A walking robot needs 100 of these short forks a year, five in each, to carry a limb's servo on both sides of its axis. Taking the middle of that axis as datum, the servo's 21 mm horn has its face at +25 mm, with screw holes 7 mm either side of the axis and a 7.8 mm pilot standing 1.5 mm proud; at the other end an M3 idler stud ends at −23.5 mm and carries a flanged ball bearing, 8 mm across and 4 mm wide with a 0.9 mm flange. The fork bolts to a face 26 mm behind the axis, which has four holes on a 14 mm circle, for M2 or 2 mm tapping screws, and may have the same pilot; the servo's near end sweeps a 15 mm radius, the finished limb slides in from the front, and the strongest servo stalls at 2.45 N m.

A stall twists the web between the horn's arm and the mounting screws, and that sets the thickness. In 2 mm 5052, 20 mm wide, 2.45 N m gives 98 MPa of shear, equivalent to 170 MPa of the 193 at yield; 1.5 mm sheet would yield. At 100 a year, laser cutting and folding need no dedicated tool.

The horn's arm ends at the axis in two ears, open between them, so the horn's pilot slides in with the limb. The other arm has a round end with the bearing's seat, 7.99 mm, reamed after folding. The bearing's flange rests on the outside of that arm.

Both arms narrow to 9 mm at a waist. There the stall bends the horn's arm in its own plane: 2,450 / (2 × 9² / 6) = 91 MPa. Screw holes are 2.2 mm, close on M2, because they pass the joint's torque.

The part in CadQuery (millimetres):

```python
"""Yoke."""

import math
import cadquery as cq

THICK = 2.0  # bent with an inside radius of one thickness
EDGE_BREAK = 0.3
M2_CLOSE = 2.2
SERVO_OVER_HORN = 44.5
HORN_FACE = 25
CASE_BOTTOM = HORN_FACE - SERVO_OVER_HORN
BOLT_R, CENTRE_HOLE = 7, 8  # the horn's four holes and pilot, repeated in every web
BOLTS = [(BOLT_R, 0), (0, BOLT_R), (-BOLT_R, 0), (0, -BOLT_R)]
STRIP_W = 20
YOKE_LENGTH = 26
WAIST_W, WAIST_R = 9, 7
BEARING_D = 8
BEARING_W = 4
BEARING_FLANGE = 0.9
BEARING_SEAT = BEARING_D - 0.01  # N7 stops the ring creeping; its flange and the idler screw hold it in
STUD_LENGTH = 4
FORK_BACK = CASE_BOTTOM - STUD_LENGTH - BEARING_W + BEARING_FLANGE  # the arms spring by what the bends stray


def arm_outline(length, forked):
    """Outline of a fork's arm: its end has two ears for the horn, or is round for the idler."""
    half, ear = STRIP_W / 2, STRIP_W / 2 - BOLT_R
    waist_y = WAIST_W / 2 + WAIST_R
    waist_x = -math.sqrt((half + WAIST_R) ** 2 - waist_y**2)
    shoulder = (waist_x - math.sqrt(WAIST_R**2 - (waist_y - half) ** 2), half)
    angle = math.atan2(waist_y, waist_x)
    middle = (angle + math.pi / 2) / 2
    outline = (
        cq.Workplane("XY")
        .moveTo(-length - 1, 0)
        .lineTo(-length - 1, half)
        .lineTo(*shoulder)
        .threePointArc((waist_x, WAIST_W / 2), (half * math.cos(angle), half * math.sin(angle)))
        .threePointArc((half * math.cos(middle), half * math.sin(middle)), (0, half))
    )
    diagonal = math.sqrt(0.5)
    if forked:
        r = CENTRE_HOLE / 2
        outline = outline.threePointArc((ear, BOLT_R), (0, BOLT_R - ear)).threePointArc(
            (-r * diagonal, r * diagonal), (-r, 0)
        )
    else:
        outline = outline.threePointArc((half * diagonal, half * diagonal), (half, 0))
    return outline.mirrorX()


length = YOKE_LENGTH
t = THICK
web_hole = M2_CLOSE
web_bolts = BOLTS

front = HORN_FACE + t

# bent strip
inside = (
    cq.Workplane("XY", origin=(-length + t, 0, FORK_BACK + t))
    .box(length - t + STRIP_W, STRIP_W, front - FORK_BACK - 2 * t, centered=(False, True, False))
    .edges("|Y and <X")
    .fillet(t)
)
strip = (
    cq.Workplane("XY", origin=(-length, 0, FORK_BACK))
    .box(length + STRIP_W, STRIP_W, front - FORK_BACK, centered=(False, True, False))
    .edges("|Y and <X")
    .fillet(2 * t)
    .cut(inside)
)

# arms cut to shape
arms = arm_outline(length, True).extrude(front).union(arm_outline(length, False).extrude(FORK_BACK))
piece = strip.intersect(arms)

# horn screws, bearing seat and web holes
piece = piece.faces(">Z").workplane(origin=(0, 0, 0)).pushPoints(BOLTS[1::2]).hole(M2_CLOSE, t)
piece = (
    piece.faces("<Z")
    .workplane(origin=(0, 0, 0))
    .cskHole(BEARING_SEAT, BEARING_D + 2 * EDGE_BREAK, 90, depth=t)
)
piece = piece.faces("<X").workplane(origin=(0, 0, 0)).pushPoints(web_bolts).hole(web_hole, t)
piece = piece.faces("<X").workplane(origin=(0, 0, 0)).hole(CENTRE_HOLE, t)

result = piece
```
